This is the rear half of a prosthetic knee's housing, 1,500 a year, which keeps rain and knocks off a circuit board. From the knee axis (x outward, y forward, z up, mm) it joins the front half at y 0, whose lip is 1 thick and 1.5 long, and takes three M3 screws from the frame's rear face, y −18, at x/z ±21/−63.5 and 0/−160.5; the board lies at y −26, z −43.5 to −145, with a 3 mm lamp at 0/−47.5, a 3.5 mm button at −9/−52.5 and a 10.5 mm charging socket at 0/−73, reaching y −40. It must clear the 68 mm fork rings on the axis, a 10 wide rocker on the outer side down to z −57, a 13 wide spring link whose rear passes y −24.3 at z −38, a 36 mm dome leaving at z −190, the 38 mm receiver that tilts 7 degrees on it from z −191 down, and the 38 mm socket receiver, 49 mm above the axis, swung back 120 degrees, within x ±40 and y −50. Its back takes a label 30 wide, z −186 to −131.

A light, tough, curved cover at 1,500 a year is a moulding, here in PC-ABS with a 2.2 mm wall. The mould opens front to rear, so walls, bosses and windows draft along that line.

Water comes from above, where the leg bends. The top is therefore a roof that falls 30 degrees to the rear: it sheds rain past the board, and the same slope makes room for the receiver at full bend. Along the seam below the rocker, a rebate takes the front half's lip with 0.1 mm of play, so there is no straight way in there.

Three 7.4 mm bosses reach the frame's rear face and hold threaded inserts. The screws come from the front, and no heads show behind. Windows of 3.7, 4.2 and 11.2 mm fit lamp, button and socket closely. They don't seal: with their draft, 0.4 to 0.5 mm stays open round each at the wall, where the roof's water runs down, and ahead of the roof the top is open for the spring link. The shell alone therefore doesn't keep the board dry, and tighter windows wouldn't change that, since the link needs its opening. So the board's designer is asked for 0.05 mm of acrylic lacquer on both faces and the edges, after soldering, with socket, button and plugs masked, and for dielectric grease in the plugs when they are joined. The button is a sealed one, and the socket wears its silicone cap except to charge. Without lacquer and grease, the leg mustn't go out in the rain. The floor has its half of a 44 mm mouth round the 36 mm dome, and half of a 14 mm slot frees the rocker.

The model, in build123d:

```python
"""Rear shell."""

import math
from functools import cache
from build123d import *

RIB_R = 41
FORK_D = 68
FORK_IN = 21.5
LEG_OUT = 30
LOCK_W = 10
LOCK_SLOT_W, LOCK_SLOT_LOW = 14, -60.5
FRAME_HALF = 18
FLANK_X = 29.5
FLANK_Y = 9
FLANK_Z = -95
SHELL_SCREWS = [(-21, -63.5), (21, -63.5), (0, -160.5)]
LAMP_AT = (0, -47.5)
BUTTON_AT = (-9, -52.5)
JACK_AT = (0, -73)
JACK_D = 10.5
SHELL_ROWS = [(-191, 24, 25, 25, 0.68), (-188, 26.5, 27.5, 27.5, 0.68), (-182, 27.5, 29, 29, 0.68), (-156, 29.5, 34, 31, 0.7), (-130, 32, 38, 33, 0.7),
              (-105, 34.5, 41, 36.5, 0.73), (-78, 35, 40.5, 39, 0.75), (-55, 34.5, 37, 42, 0.8), (-38, 34, 34, 45.5, 0.83), (-20, 34, 31, 48, 0.86),
              (0, 34, 30, 47.5, 0.88), (15, 34, 30, 45.5, 0.88)]
SHELL_WALL, SHELL_LOW, SHELL_MOUTH_D, SHELL_GAP = 2.2, -190, 44, 0.5
SHELL_HORN_ANGLE, KNEE_CAP_ANGLE = 230, 20
ROOF_Y, ROOF_Z, ROOF_SLOPE = -25.2, -38.2, 30  # sheds water off the board, and lies clear of a 38 mm receiver at full flexion
LAP_T, LAP_L, LAP_PLAY = 1, 1.5, 0.1  # the front half's lip inside the rear half
KNEEL_RIBS_Z, KNEEL_RIB_T, KNEEL_RIB_Y = (6, -1, -8, -15, -22), 0.9, 20  # ribs of the front half only
RECESS_DEPTH, LABEL_W, LABEL_TOP = 0.6, 30, -131
PANEL_TOP = -29
PANEL_LOW = -167
PANEL_W = 34
PANEL_LOW_W = 27
PAD_TOP, PAD_LOW, PAD_W = 8, -25, 38
SHELL_BOSS_D = 7.4
INSERT_D = 4
INSERT_HOLE = 12.5
DRAFT = 1
LOW = (Align.CENTER, Align.CENTER, Align.MIN)


def polar(radius, angle):
    return radius * math.cos(math.radians(angle)), radius * math.sin(math.radians(angle))


def tan(angle):
    return math.tan(math.radians(angle))


def outline(points):
    """A closed face through points; a third number is the radius of the arc that leads to that point."""
    with BuildSketch() as sketch:
        with BuildLine():
            for a, b in zip(points, [*points[1:], points[0]]):
                RadiusArc(a[:2], b[:2], b[2]) if len(b) > 2 else Line(a[:2], b)
        make_face()
    return sketch.sketch


def rounded(corners):
    """A polygon of (x, y, corner radius)."""
    with BuildSketch() as sketch:
        add(outline([c[:2] for c in corners]))
        for x, y, radius in corners:
            if radius:
                fillet(sketch.vertices().sort_by_distance((x, y, 0))[0], radius)
    return sketch.sketch


def grown(face, amount):
    with BuildSketch() as sketch:
        add(face)
        if amount:
            offset(amount=amount, kind=Kind.INTERSECTION)
    return sketch.sketch


def prism(sketch, plane, amount, both=False):
    with BuildPart() as part:
        with BuildSketch(plane):
            add(sketch)
        extrude(amount=amount, dir=plane.z_dir, both=both)
    return part.part


def even(rows, count):
    """Rows at even steps along curves that pass through the given rows without overshoot."""
    steps = [math.sqrt(math.hypot(b[0] - a[0], max(abs(v - u) for u, v in zip(a[1:], b[1:])))) for a, b in zip(rows, rows[1:])]
    rates = [[(v - u) / h for u, v in zip(a, b)] for a, b, h in zip(rows, rows[1:], steps)]
    slopes = [rates[0], *([2 * p * q / (p + q) if p * q > 0 else 0 for p, q in zip(a, b)] for a, b in zip(rates, rates[1:])), rates[-1]]
    out = []
    for i in range(count):
        s, k = i * sum(steps) / (count - 1), 0
        while k < len(steps) - 1 and s > steps[k]:
            s, k = s - steps[k], k + 1
        t, h = s / steps[k], steps[k]
        out.append([(1 + 2 * t) * (1 - t) ** 2 * a + t * (1 - t) ** 2 * h * p + t * t * (3 - 2 * t) * b + t * t * (t - 1) * h * q
                    for a, b, p, q in zip(rows[k], rows[k + 1], slopes[k], slopes[k + 1])])
    return out


def with_offsets(rows, grow):
    """Each row, with how far each of its sizes moves when the surface grows square to itself."""
    for k, row in enumerate(rows):
        a, b = rows[max(k - 1, 0)], rows[min(k + 1, len(rows) - 1)]
        yield row, [grow * math.hypot(1, (v - u) / (b[0] - a[0])) for u, v in zip(a, b)]


@cache
def calf(side, grow=0):
    """The front (1) or rear (-1) half of the shell as a solid, grown or shrunk square to its surface."""
    sections = []
    for (z, half, rear, front, full), more in with_offsets(even(SHELL_ROWS, 24), grow):
        a, b = side * (half + more[1]), front + more[3] if side > 0 else -rear - more[2]
        quarter = [(a, 0, z), (a - b * full * tan(1.5 * DRAFT), b * full, z), (a * full, b, z), (0, b, z)]
        sections.append(Wire([Edge.make_bezier(*quarter), Edge.make_bezier(*[(-x, y, z) for x, y, z in quarter[::-1]]), Edge.make_line((-a, 0, z), (a, 0, z))]))
    return Solid.make_loft(sections)


def shell_horn(side):
    """Where the top edge of a half leaves the fork ring: y and z."""
    return polar(FORK_D / 2 + SHELL_GAP, KNEE_CAP_ANGLE if side > 0 else SHELL_HORN_ANGLE)


def shell_side_view(side, low, roof=0):
    """What a half takes up, seen along the knee axis, from its floor to its top edge, or to the underside of a roof so thick."""
    r, far = FORK_D / 2 + SHELL_GAP, 55
    horn, eaves = shell_horn(side), ROOF_Z - roof / polar(1, ROOF_SLOPE)[0]
    rear = [*[(ROOF_Y, z) for z in sorted({ROOF_Z, eaves}, reverse=True)], (-far, eaves - (far + ROOF_Y) * tan(ROOF_SLOPE))]
    view = outline([(-side, low), (-side, -r), (0, -r), (*horn, -side * r), *([(far, horn[1] - 3)] if side > 0 else rear), (side * far, low + far * tan(DRAFT))])
    return prism(view, Plane.YZ, far, both=True)


def lock_slot():
    with BuildPart() as slot:
        with BuildSketch(Plane.YZ.offset(LEG_OUT)):
            SlotOverall(-2 * LOCK_SLOT_LOW, LOCK_SLOT_W, rotation=90)
        extrude(amount=LOCK_W)
    return slot.part


def seam_band(outer, inner, length, more=0):
    """A strip of the seam between two depths under the surface, carried into the rear half."""
    def section(depth):
        return calf(1, -depth).faces().filter_by(Plane.XZ)[0]

    with BuildPart() as band:
        extrude(section(outer) - section(inner), amount=length, dir=(0, -1, 0))
        with Locations((0, 0, SHELL_LOW + 5 - more)):
            Box(2 * FORK_D, 4 * length, LOCK_SLOT_LOW - SHELL_LOW - 7 + 2 * more, align=LOW, mode=Mode.INTERSECT)
    return band.part


def seam_rebate():
    return seam_band(SHELL_WALL - LAP_T - LAP_PLAY, SHELL_WALL + 1, LAP_L + 2 * LAP_PLAY, 0.5)


def kneeling_ribs():
    """Ribs of the front half only, for kneeling: they stand on both fork rings, and clear the thigh's stop rib, which swings between them."""
    with BuildPart() as ribs:
        with BuildSketch(Plane.XZ.offset(-KNEEL_RIB_Y)):
            with Locations(*[(0, z) for z in KNEEL_RIBS_Z]):
                Rectangle(FORK_D, KNEEL_RIB_T)
        extrude(amount=-30, taper=-DRAFT / 2)
        with Locations(Plane.YZ):
            Cylinder(FORK_D / 2 + 0.2, 2 * FORK_D, mode=Mode.SUBTRACT)
            Cylinder(RIB_R + 0.7, 2 * FORK_IN + 0.4, mode=Mode.SUBTRACT)
    return ribs.part


def shell_mouth():
    with BuildPart() as mouth:
        with Locations((0, 0, SHELL_LOW + 1)):
            Cylinder(SHELL_MOUTH_D / 2, 6)
    return mouth.part


def panel_outline():
    return rounded([(-PANEL_LOW_W / 2, PANEL_LOW, 4), (PANEL_LOW_W / 2, PANEL_LOW, 4), (PANEL_W / 2, PANEL_TOP, 4), (-PANEL_W / 2, PANEL_TOP, 4)])


def pad_outline():
    half = [(PAD_W / 2 - 6, PAD_LOW, 7), (PAD_W / 2, PAD_TOP - 9, 8), (PAD_W / 2 - 6, PAD_TOP, 5)]
    return rounded(half + [(-x, z, r) for x, z, r in half[::-1]])


def label_outline():
    return rounded([(-LABEL_W / 2, SHELL_LOW + 4, 2), (LABEL_W / 2, SHELL_LOW + 4, 2), (LABEL_W / 2, LABEL_TOP, 5), (-LABEL_W / 2, LABEL_TOP, 5)])


def through_skin(sketch, side, more=0):
    """A sketch in x and z, carried through the front or the back of the shell."""
    return prism(grown(sketch, more), Plane.XZ.offset(-side * 15), -side * 40)


@cache
def shell_outside(side):
    with BuildPart() as part:
        add(calf(side))
        add(shell_side_view(side, SHELL_LOW), mode=Mode.INTERSECT)
        for field in (panel_outline(), pad_outline()) if side > 0 else (label_outline(),):
            add(through_skin(field, side, 0.2) - calf(side, -RECESS_DEPTH), mode=Mode.SUBTRACT)
    return part.part


@cache
def shell_room(side):
    """The hollow of a half, less its bosses, pads and ribs."""
    with BuildPart() as part:
        add(calf(side, -SHELL_WALL))
        add(shell_side_view(side, SHELL_LOW + SHELL_WALL, SHELL_WALL), mode=Mode.INTERSECT)
        if side < 0:
            with BuildSketch(Plane.XZ.offset(FRAME_HALF)):
                with Locations(*SHELL_SCREWS):
                    Circle(SHELL_BOSS_D / 2)
            extrude(amount=25, taper=-DRAFT, mode=Mode.SUBTRACT)
        else:
            with BuildSketch(Plane.XZ.offset(-FRAME_HALF - 8)):
                with Locations((FLANK_X + 3, FLANK_Z), (-FLANK_X - 3, FLANK_Z)):
                    Rectangle(6, 9)
            extrude(amount=FRAME_HALF + 12 - FLANK_Y, taper=0.6, mode=Mode.SUBTRACT)
            add(kneeling_ribs(), mode=Mode.SUBTRACT)
    return part.part


def rear_windows():
    with BuildPart() as windows:
        for (x, z), d in ((LAMP_AT, 3.7), (BUTTON_AT, 4.2), (JACK_AT, JACK_D + 0.7)):
            with Locations(Plane((x, -31, z), z_dir=(0, -1, 0))):
                Cone(d / 2, d / 2 + 12 * tan(DRAFT), 12, align=LOW)
    return windows.part


def insert_holes():
    with BuildPart() as holes:
        with Locations(*[Plane((x, -FRAME_HALF, z), z_dir=(0, -1, 0)) for x, z in SHELL_SCREWS]):
            Cone(INSERT_D / 2, INSERT_D / 2 - INSERT_HOLE * tan(0.6), INSERT_HOLE, align=LOW)
    return holes.part


with BuildPart() as shell:
    add(shell_outside(-1))
    for cut in (shell_room(-1), shell_mouth(), lock_slot(), seam_rebate(), rear_windows(), insert_holes()):
        add(cut, mode=Mode.SUBTRACT)

result = shell.part
```
